A sprung bolt, drawn by a knob, locks a drone's spray tank to the box beam beside it. You design its housing: two an aircraft, 2,000 a year. Everything is measured outward from the beam's inner face, along the bolt.

The beam is 40 mm wide with 2.5 mm walls and a 20 mm hole through both. The tank's wall passes 3.5 mm inboard of the face.

The bolt's nose is 15.8 mm thick and its tail 10.8. When it is home, the shoulder between them is at 10.5 mm and the knob rests on the housing at 50 mm. A spring of 14.8 mm outside diameter lies round the tail and pushes on the shoulder. A 3 mm pin at 6 mm stands up to 9.5 mm from the axis. The bolt is drawn 20 mm, and must stay there after a twist until it is turned back.

In an upset the tank lifts the nose with 1,420 N, 15.5 mm inboard of the face. Spray and grit get in.

The housing must guide the bolt, seat the spring and park the pin, and a turned tube does all three. It is 6061-T6, anodised because the bolt slides in it amid grit.

A 16 mm bore guides the nose. It ends at 47 mm in a 3 mm wall with an 11 mm hole, which guides the tail and backs the spring. The outside is 19.8 mm, leaving 0.1 mm all round for a bond that also seals the gap round the tube. It doesn't seal the beam: spray that creeps past the bolt still gets in there through the pin's slot, so the beam needs a 5 mm drain hole at the lowest point of its inside. A 24 mm flange, 1.5 mm thick, sets the depth and stays clear of the tank.

The upset puts 1,420 x 54.25 / 37.5 = 2,050 N on the inner beam wall, 41 MPa over 20 x 2.5 mm, and the bond there is only squeezed.

A T-shaped slot, 3.5 mm wide, is milled from above. The pin runs along its stem and rests in the cross arm after a twist either way.

The model, in CadQuery:

```python
"""Tank bolt sleeve. Bonded through both walls of the side beam, flange inboard and slot up. Drawn back and twisted either way, the bolt parks with its pin in the slot's cross arm."""

import cadquery as cq

PLUNGER_SLEEVE, PLUNGER_FLANGE, PLUNGER_BOND = (20, 50, 3), (24, 1.5), 0.1  # its hole in the beam, outer end, end wall; diameter and thickness; bond line
PLUNGER_BORES = (16, 11)
PLUNGER_STROKE = 20
PLUNGER_PIN = (3, 10)
PLUNGER_PIN_AT = (9.5, 6)
PLUNGER_SLOT, PLUNGER_PARK = 3.5, 4  # width of the pin's T-shaped slot, and the floor of its cross arm

PLUNGER_MOUTH, PLUNGER_END, PLUNGER_SEAT = -PLUNGER_FLANGE[1], PLUNGER_SLEEVE[1], PLUNGER_SLEEVE[1] - PLUNGER_SLEEVE[2]
PLUNGER_TRAVEL = PLUNGER_STROKE + PLUNGER_SLOT - PLUNGER_PIN[0]


def bolt_sleeve_profile():
    r, flange, (nose, tail) = PLUNGER_SLEEVE[0] / 2 - PLUNGER_BOND, PLUNGER_FLANGE[0] / 2, (d / 2 for d in PLUNGER_BORES)
    return [(tail, PLUNGER_END), (r - 1, PLUNGER_END), (r, PLUNGER_END - 1), (r, 0), (flange, 0), (flange, PLUNGER_MOUTH + 0.7), (flange - 1.5, PLUNGER_MOUTH),
            (nose + 0.5, PLUNGER_MOUTH), (nose, PLUNGER_MOUTH + 0.5), (nose, PLUNGER_SEAT), (tail, PLUNGER_SEAT)]


def bolt_slot():
    """Seen from above: x along the sleeve."""
    shut, back = PLUNGER_PIN_AT[1] - 0.3, PLUNGER_PIN_AT[1] + (PLUNGER_STROKE + PLUNGER_TRAVEL) / 2
    half, reach = PLUNGER_SLOT / 2, PLUNGER_SLEEVE[0]
    return (
        cq.Workplane("ZX")
        .workplane(offset=PLUNGER_PARK)
        .moveTo(shut, -half)
        .lineTo(back - half, -half)
        .lineTo(back - half, -reach)
        .lineTo(back + half, -reach)
        .lineTo(back + half, reach)
        .lineTo(back - half, reach)
        .lineTo(back - half, half)
        .lineTo(shut, half)
        .threePointArc((shut - half, 0), (shut, -half))
        .close()
        .extrude(PLUNGER_SLEEVE[0])
    )


sleeve = (
    cq.Workplane("XZ")
    .polyline(bolt_sleeve_profile())
    .close()
    .revolve(360, (0, 0, 0), (0, 1, 0))
    .cut(bolt_slot())
)

result = sleeve
```
